A load wheel's fixed axle, 40 mm in diameter, slides into a truck's leg from the inner side. Something must stop it from creeping out or turning, and come off quickly at a wheel change.

- The axle's end is flush with the leg's face and has an M10 thread in its centre, 20 mm deep.
- The leg has an M10 thread 50 mm behind the axle's centre, at the same height, through 25 mm of plate.
- A cable comes out of an 11 mm hole 80 mm behind the axle's centre, in the same line, and must stay free.
- Wheel loads go straight into the leg. Only the axle's own 1.7 kg and the drag of its bearings act here.
- Floor-level dirt and damp mopping.
- 300 pieces a year.

The forces are slight, so this is a plain strap with two screws: one into the axle, one into the leg. Joined to both, the axle can't slide. Its screw sits in its centre, so only the clamping keeps it from turning, which is enough for the slight drag of the bearings.

The strap is laser-cut from 8 mm S235 and zinc-plated against damp floors. It needs no bending or machining. Its two 11 mm holes are 50 mm apart and leave the M10 screws 0.5 mm of room all round, which takes up the scatter between axle and leg thread.

It is 40 mm wide with round ends, 90 mm long in all. The rear end reaches 70 mm behind the axle's centre and stops 4.5 mm short of the cable's hole. With M10 x 25 screws, 17 mm of thread is left for the axle and the leg, within the 20 mm that the axle offers.

The model, in CadQuery:

```python
"""Axle keeper. x runs backward from the axle's centre, y upward from the floor."""

import cadquery as cq

WHEEL_D = 285
AXLE_Z = WHEEL_D / 2
KEEPER_T, KEEPER_PITCH = 8, 50
THREADS = {3: (0.5, 3.4, 5.5, 2.5), 4: (0.7, 4.5, 7, 3), 5: (0.8, 5.5, 8.5, 4), 6: (1, 6.6, 10, 5), 8: (1.25, 9, 13, 6), 10: (1.5, 11, 16, 8), 12: (1.75, 13.5, 18, 10), 16: (2, 17.5, 24, 14), 20: (2.5, 22, 30, 17)}


def clearance(d):
    return THREADS[d][1] / 2


plate = (
    cq.Workplane("XY")
    .center(KEEPER_PITCH / 2, AXLE_Z)
    .slot2D(KEEPER_PITCH + 40, 40)
    .extrude(KEEPER_T)
    .cut(
        cq.Workplane("XY")
        .pushPoints([(0, AXLE_Z), (KEEPER_PITCH, AXLE_Z)])
        .circle(clearance(10))
        .extrude(KEEPER_T)
    )
)

result = plate
```
